At the front of a robot's track, twin idler wheels share one M12 axle bolt. The axle is carried by two plastic slides that move fore and aft in the frame. This part joins the slides and surrounds the bolt.

Sizes in mm from the middle plane:
- Slides: inner faces at ±30, outer faces at ±43.3, each with an 18 mm bore for this part.
- The wheels' sleeves butt against its ends at ±43.5; the wheels' centres are at ±58.5.
- The bolt is tightened to 40 N m. None of this clamp may reach the slides, which must stay free.
- Track load on the axle: 3.8 kN at peak, shared by the two wheels.
- Room: 15 mm radius round the axle.
- 400 a year, in mud and water.

The slides are plastic and must not be squeezed, so this spacer alone takes the bolt's clamp. It runs 87 mm from end to end and stands 0.2 mm proud of each slide. It is turned and drilled from free-cutting steel bar, then plated.

Between the slides it is 24 mm thick, and these shoulders hold the slides 60 mm apart. The ends are 18.08 mm, pressed into the 18 mm bores, so the three pieces move as one.

The clamp is about 40 / (0.2 × 0.012) = 16.7 kN. Each wheel brings 1.9 kN × 15 mm = 28 N m to the end face. The clamp keeps that joint shut up to about 57 N m, so the bolt isn't worked by every turn of the wheel. The end face then sees 177 + 89 = 266 MPa, which suits bright-drawn bar.

CAD program (CadQuery, mm):

```python
"""Idler spacer."""

import cadquery as cq

PLATE_T, FRAME_V, PLY = 6, 37.5, 7.5
FRAME_OUT = FRAME_V + PLATE_T
OUTER_ARM_V = FRAME_V - PLY
SPACER_D = 24
SPACER_BORE = 12.5
SLIDE_SEAT = 18

half = OUTER_ARM_V
pilot = SLIDE_SEAT + 0.08

body = cq.Workplane("XY").circle(SPACER_D / 2).extrude(half, both=True).faces("|Z").edges().chamfer(0.5)
pilots = cq.Workplane("XY").circle(pilot / 2).extrude(FRAME_OUT, both=True).faces("<Z or >Z").edges().chamfer(0.5)

result = (
    body.union(pilots)
    .faces(">Z")
    .workplane(origin=(0, 0, 0))
    .hole(SPACER_BORE)
    .faces("<Z or >Z")
    .edges(cq.selectors.RadiusNthSelector(0))
    .chamfer(0.3)
)
```
